In a small fuel cell stack, a live copper sheet lies at each end of the cells, and an aluminium end plate clamps it. Something has to keep the two apart.

All positions are from the middle of the stack's end face.

- The copper is 68 mm wide, 100 mm high and 0.5 mm thick, with a tab on one side. The end plate is 68 mm wide.
- Up to 59 V between them, in damp air at about 65 °C. At least 3 mm of surface path round the outside.
- Clamping force 4.5 kN, by four 4 mm rods at (±24, ±55).
- Gas ports at (0, ±44) are sealed by rings of 2 mm cord, 9 mm outside. Copper and this part together form their groove, which should squeeze them by 20 to 30 %.
- Insulating 4 mm pegs at (±9, 0) pass through.
- 480 a year.

The seal rings settle the thickness. With 0.5 mm of copper, a 1 mm sheet makes a groove 1.5 mm deep and squeezes the 2 mm cord by a quarter.

Polyester film insulates well, takes up little water and is easily strong enough: 4.5 kN over 68 x 100 mm is only 0.7 MPa. It is laser-cut, with no tool.

The sheet measures 73 x 105 mm, so it stands out 2.5 mm past the copper everywhere but at the tab. A leakage path to the end plate then has to cross that rim and the 1 mm edge, 3.5 mm in all. The rim cannot grow much: at the top and bottom it ends 0.5 mm short of the clamping rods. These are metal and touch the end plate, so the shortest path is the one to them: 2.5 mm of rim and the 0.5 mm gap, 3 mm in all. That meets the need with nothing to spare, so the rods are pushed outward in their holes before the nuts are tightened.

The port holes are 9.2 mm and the peg holes 4.2 mm, each 0.1 mm clear all round. Inside them the path is only the 1 mm thickness, but the seal rings and insulating pegs fill them.

CAD program (FreeCAD, mm):

```python
"""Insulator."""

import FreeCAD as App
import Part
from FreeCAD import Vector

STACK_W = 68
PACK_H = 100
INSULATOR_T = 1
INSULATOR_RIM = 2.5
PORT_Z = 44
PORT_SEAL = 9
PEG_X = 9
PEG_D = 4
SIDES = (1, -1)


def ports_and_pegs():
    """Collector and insulator together are the groove of each port's O-ring."""
    holes = []
    for (x, y), size in [*(((0, side * PORT_Z), PORT_SEAL) for side in SIDES), *(((side * PEG_X, 0), PEG_D) for side in SIDES)]:
        holes.append(Part.makeCylinder(size / 2 + 0.1, INSULATOR_T + 2, Vector(x, y, -1)))
    return holes


def insulator():
    """It stands out past the copper all round but at the tab, which leaves 3.5 of creepage to the end plate and 3 to the rods."""
    width = STACK_W + 2 * INSULATOR_RIM
    height = PACK_H + 2 * INSULATOR_RIM
    plate = Part.makeBox(width, height, INSULATOR_T, Vector(-width / 2, -height / 2, 0))
    corners = [e for e in plate.Edges if e.BoundBox.ZLength > INSULATOR_T / 2]
    plate = plate.makeFillet(2, corners)
    return plate.cut(ports_and_pegs())


result = insulator()
Part.show(result)
```
